On top of a transport rack lies a stack of circuit board panels. If it slips its guides, this barrier must keep it from sliding out of the rack's open end. Datum: the rack's top surface, and the barrier's inner face, 332.5 from the rack's middle.
- The stack lies between 87 and 167 above the surface and weighs up to 150 kg.
- The mobile robot under the rack brakes at 1 m/s².
- A light curtain's window begins 13 outside the datum face, and the rack may stand 1.5 off.
- A 2 mm sheet, 390 wide and 163 high, lies against the inner face and closes any opening.
- Operators reach over it by hand.
- Stainless surroundings, no paint. 120 a year.

Braking pushes the stack with 150 x 1 = 150 N, at worst at its top edge, 167 up. The barrier is a cantilever from the rack's top, to which it is welded.

I cut a plate of 304, 430 wide, 175 high and 6 thick, so it ends 8 above the stack. With the rack 1.5 off, the light curtain's window is still 5.5 away. Two windows of 132 x 136 take out 1.7 kg. They leave uprights of 54, 58 and 54. There the stress is 150 x 161 / 996 mm³ = 24 MPa, so a harder jolt is no danger either. The sheet behind laps the windows by 34 at the sides and 21 at the top.

The outline and the windows are broken 0.3 on both faces for the operators' hands. At square upper corners, though, the edges through the 6 of thickness would stay sharp, just where a hand reaches over. So I round these two corners to a radius of 10. Laser cutting makes outline and windows, and nothing is bent. It is passivated after welding.

The part in CadQuery (millimetres):

```python
"""Stop frame."""

import cadquery as cq

EDGE_BREAK = 0.3  # on the cut edges of sheet and tube that a hand meets
STOP_FRAME = (430, 175, 6)
STOP_WINDOW = (132, 140)
STOP_R = 10  # of the upper corners, where a hand reaches over


def deburred(blank, ends="|Z"):
    """A sheet or a tube of one section, with its outline and its windows broken on both end faces."""
    return blank.faces(ends).edges().filter(lambda edge: not edge.IsClosed()).chamfer(EDGE_BREAK)


def windowed(length, high, thick, windows):
    """A plate that stands on y = 0. windows: (x, y, length, height)."""
    piece = cq.Workplane("XY").box(length, high, thick, centered=(True, False, False))
    for x, y, along, up in windows:
        window = cq.Workplane("XY").center(x, y).rect(along, up).extrude(thick).edges("|Z").fillet(3)
        piece = piece.cut(window)
    return piece


length, high, thick = STOP_FRAME

stop = (
    windowed(length, high, thick, [(side * (STOP_WINDOW[0] / 2 + 29), STOP_WINDOW[1] / 2 + 4, STOP_WINDOW[0], STOP_WINDOW[1] - 4) for side in (-1, 1)])
    .edges("|Z")
    .edges(">Y")
    .fillet(STOP_R)
)

result = deburred(stop)
```
